The head on a robot arm carries a bin by a hook on its front cover. Please design that cover. x and y are from the tool's axis, y up.

- Head body: 72 mm wide from y −37 to 52, with a 28 mm wide tower up to y 80. Its screws, 2.9 mm, are at x ±32, y −33 and 48, and at x ±10.5, y 76.5. Inside, posts fill the four lower corners beyond x ±28.5.
- Hook: its back lies on the cover from y −28 to −12, with four 2.9 mm screws from inside at x ±8 and ±24, y −20. A full bin pulls down with 39 N, 88 mm in front of the cover.
- Fan, 35 mm square, screws 29 mm apart, centred at y 31; it blows through the cover.
- Camera at y 65, lens 7.4 mm across, screws at x ±8.

Fan and camera hang on the inside. 100 a year; the shape may change with the bin.

The bin's moment, 39 N × 88 mm = 3.4 N m, decides this part. A plain 3 mm plate would see about 33 N/mm² across the hook's screw holes, too much for a printed plastic under lasting load. So the back has a 4.5 mm thick pad, 56 mm wide, which just clears the body's corner posts. At 7.5 mm the stress falls to about 7 N/mm². Above the hook the pad gives way to the fan and goes on as two ribs beside it.

The hook's screws pass through pad and plate, with their heads inside. Fan and camera sit on round bosses as high as the pad, which gives their tapping screws 5.5 to 6 mm of hold without breaking through the front.

The grille has ten slanted slots between 9 and 17 mm radius, and the lens looks through a 9 mm hole. Two 3 mm holes lie below it. Printed in PETG with the front on the bed, the cover needs no mould and can follow a new bin.

The model, in FreeCAD:

```python
"""Head cover."""

import math
import FreeCAD as App
import Part
from FreeCAD import Vector

CLEAR = {2: 2.4, 3: 3.4, 4: 4.5, 5: 5.5, 6: 6.6, 8: 8.5}


def polar(r, angle):
    return r * math.cos(math.radians(angle)), r * math.sin(math.radians(angle))


HEAD_W = 72
HEAD_LOW = -37
HEAD_HIGH = 52
HEAD_COVER = 3
TOWER_W, TOWER_TOP, LENS_Y = 28, 80, 65
FAN_Y = 31
FAN_SIZE = 35
FAN_HOLES = 29
COVER_BOSS = 4.5
GRILLE_IN, GRILLE_OUT, GRILLE_SLOTS = 9, 17, 10
HOOK_LOW = -28
HOOK_THROAT = -12
CAMERA_HOLES = 16


def block(xs, ys, zs):
    return Part.makeBox(xs[1] - xs[0], ys[1] - ys[0], zs[1] - zs[0], Vector(xs[0], ys[0], zs[0]))


def both(width):
    return -width / 2, width / 2


def round_corners(shape, radius):
    return shape.makeFillet(radius, [e for e in shape.Edges if e.BoundBox.ZLength > 1])


def cylinders(spots, r, z, height):
    return [Part.makeCylinder(r, height, Vector(x, y, z)) for x, y in spots]


def grid(across, along, y=0.0):
    return [(u, y + v) for u in both(across) for v in both(along)]


COVER_SCREWS = [(x, y) for x in both(HEAD_W - 8) for y in (HEAD_LOW + 4, HEAD_HIGH - 4)] + [(x, TOWER_TOP - 3.5) for x in both(TOWER_W - 7)]
HOOK_SCREWS = [(x, (HOOK_LOW + HOOK_THROAT) / 2) for x in (-24, -8, 8, 24)]
CAMERA_SCREWS = [(x, LENS_Y) for x in both(CAMERA_HOLES)]


def pilots(spots, z, m, depth):
    return cylinders(spots, round(0.8 * m, 1) / 2, z, depth)


fan_screws = grid(FAN_HOLES, FAN_HOLES, FAN_Y)

plate = round_corners(block(both(HEAD_W), (HEAD_LOW, HEAD_HIGH), (0, HEAD_COVER)), 2)
tower = round_corners(block(both(TOWER_W), (TOWER_TOP - 40, TOWER_TOP), (0, HEAD_COVER)), 2)

# pad and two ribs carry the bin's moment
pad = block(both(56), (HEAD_LOW + 5, HEAD_HIGH - 5), (-COVER_BOSS, 0))
pad = pad.cut(block(both(FAN_SIZE + 3), (FAN_Y - FAN_SIZE / 2 - 1.5, HEAD_HIGH), (-COVER_BOSS, 0)))

bosses = cylinders(fan_screws, 3, -COVER_BOSS, COVER_BOSS)
bosses += cylinders(CAMERA_SCREWS, 2.5, -COVER_BOSS, COVER_BOSS)
cover = plate.multiFuse([tower, pad] + bosses).removeSplitter()

# fan grille
corners = [polar(GRILLE_IN, 0), polar(GRILLE_OUT, 20), polar(GRILLE_OUT, 42), polar(GRILLE_IN, 18)]
points = [Vector(x, FAN_Y + y, 0) for x, y in corners]
slot = Part.Face(Part.makePolygon(points + points[:1])).extrude(Vector(0, 0, HEAD_COVER))
slot = round_corners(slot, 0.5)
openings = [slot.rotated(Vector(0, FAN_Y, 0), Vector(0, 0, 1), i * 360 / GRILLE_SLOTS) for i in range(GRILLE_SLOTS)]

openings += cylinders([(0, LENS_Y)], 4.5, 0, HEAD_COVER)
openings += cylinders([(x, LENS_Y - 9) for x in both(TOWER_W - 7)], 1.5, 0, HEAD_COVER)
openings += cylinders(COVER_SCREWS, CLEAR[3] / 2, 0, HEAD_COVER)

# hook screws
holes = cylinders(HOOK_SCREWS, CLEAR[3] / 2, -COVER_BOSS, HEAD_COVER + COVER_BOSS)
# pilot holes
holes += pilots(fan_screws, -COVER_BOSS, 2.9, 6.6) + pilots(CAMERA_SCREWS, -COVER_BOSS, 2.2, 6.2)

result = cover.cut(openings + holes).removeSplitter()
Part.show(result)
```
